- This is the upper long member of a mill's stand, on the belt side. The mill's body is bolted on top of it.
- Datum: mid-length. Plus is towards the feed end.
- Supports from below: legs 100 mm wide centred at ±950 mm, and a 10 mm post at −260 mm.
- Cross rails close both ends, 2,000 mm apart.
- The body's foot is 50 mm wide and 880 mm long, centred at +230 mm. It has five M10 bolts at 190 mm pitch, 28 mm from the foot's inner edge, with nuts underneath.
- Load through the foot: 4.2 kN down, and a tipping couple of 1.8 kN·m along the rail from the belts.
- Indoors, dusty.
- Yearly need: 60.

Bending between the feed-end leg and the post decides the section. The clear span is 1,155 mm. The weight gives about 0.75 kN·m and the couple at most 1.05 kN·m more.

A 100 × 50 × 5 mm channel standing on edge has a section modulus of about 24.6 cm³ with a bolt hole taken off, so the stress is near 73 MPa. S235 is enough.

The channel is sawn to 2,000 mm and drilled, then painted after welding. Its web is on the inside and its flanges point outwards, so the upper flange gives the foot its full 50 mm of seat and the nuts can be reached from the side. Five 11 mm holes go through that flange only, from −150 to +610 mm.

CAD program (OpenSCAD, mm):

```openscad
// Far top rail, drawn on end: z runs from mid-length towards the feed end, x points up and y outwards.

$fn = 96;

WEB = 5;  // wall of all channels and angles; they are drawn without root radii
CHANNEL = [100, 50];
CLEAR_M10 = 11;
STAND_L = 2000;
STAND_X = 230;
BODY_BOLTS = [for (k = [-2:2]) 190 * k];
BOLT_GAUGE = 28;
eps = 0.01;

module channel(size, length) {
    difference() {
        translate([-size[0] / 2, 0, -length / 2])
            cube([size[0], size[1], length]);
        translate([-size[0] / 2 + WEB, WEB, -length / 2 - eps])
            cube([size[0] - 2 * WEB, size[1], length + 2 * eps]);
    }
}

side = 1;

module rail() {
    difference() {
        channel(CHANNEL, STAND_L);
        for (x = BODY_BOLTS)
            translate([CHANNEL[0] / 2 - WEB - eps, BOLT_GAUGE, side * (STAND_X - x)])
                rotate([0, 90, 0])
                    cylinder(d = CLEAR_M10, h = WEB + 2 * eps);
    }
}

rail();
```
